Forty of these a year give a small hopping robot its grip on varnished wood. Each sits on a plastic foot, against the rear face of a hard sliding lip 5 mm high and 23.5 mm long, and must end level with the lip at the floor so that the foot's tilt decides which of the two touches. The foot is 24 mm wide at the floor and 22.8 mm wide 5 mm higher; most of that taper is on the inner edge, and the corners are rounded R2. The lip's floor edge is rounded R1, front and rear. On the rear feet the recess behind the lip is 2 mm deep. The whole robot, 0.45 N, may rest on one pad, and left and right feet are mirror images.

Grip without hardness points to soft silicone, at about 0.9 on wood by my reckoning. One pad under the full 0.45 N then holds about 0.4 N sideways, which is nothing for a glued face of roughly 22 by 4 mm, above the lip's rounded edge.

I cut it from 2 mm sheet, so the stock gives the thickness that fills the rear recess and only the outline has to be cut. It is 5 mm high like the lip, and 22 mm long at the floor, which keeps each end 1 mm inside the foot's edge. The outer end is square. The inner end slopes, down to 20.8 mm at the top, and so follows the foot's taper.

Both faces are flat and alike. Turned over, the same piece fits the other side of the robot, so one outline serves all four feet. Primer and cyanoacrylate hold it to the lip.

The model, in CadQuery:

```python
"""Sole pad. A silicone strip, as cut. Origin: the outer corner of the sole; it runs along x and rises along y."""

import cadquery as cq

LEG_LENGTH = 51
LEG_ROOT = 12
LEG_SOLE = 24
LEG_R = 2
FOOT_H = 5
PAD = 2


def blade_width(z):
    return LEG_ROOT + (LEG_SOLE - LEG_ROOT) * -z / LEG_LENGTH


result = (
    cq.Workplane("XY")
    .polyline([(0, 0), (LEG_SOLE - LEG_R, 0), (blade_width(FOOT_H - LEG_LENGTH) - LEG_R, FOOT_H), (0, FOOT_H)])
    .close()
    .extrude(PAD / 2, both=True)
)
```
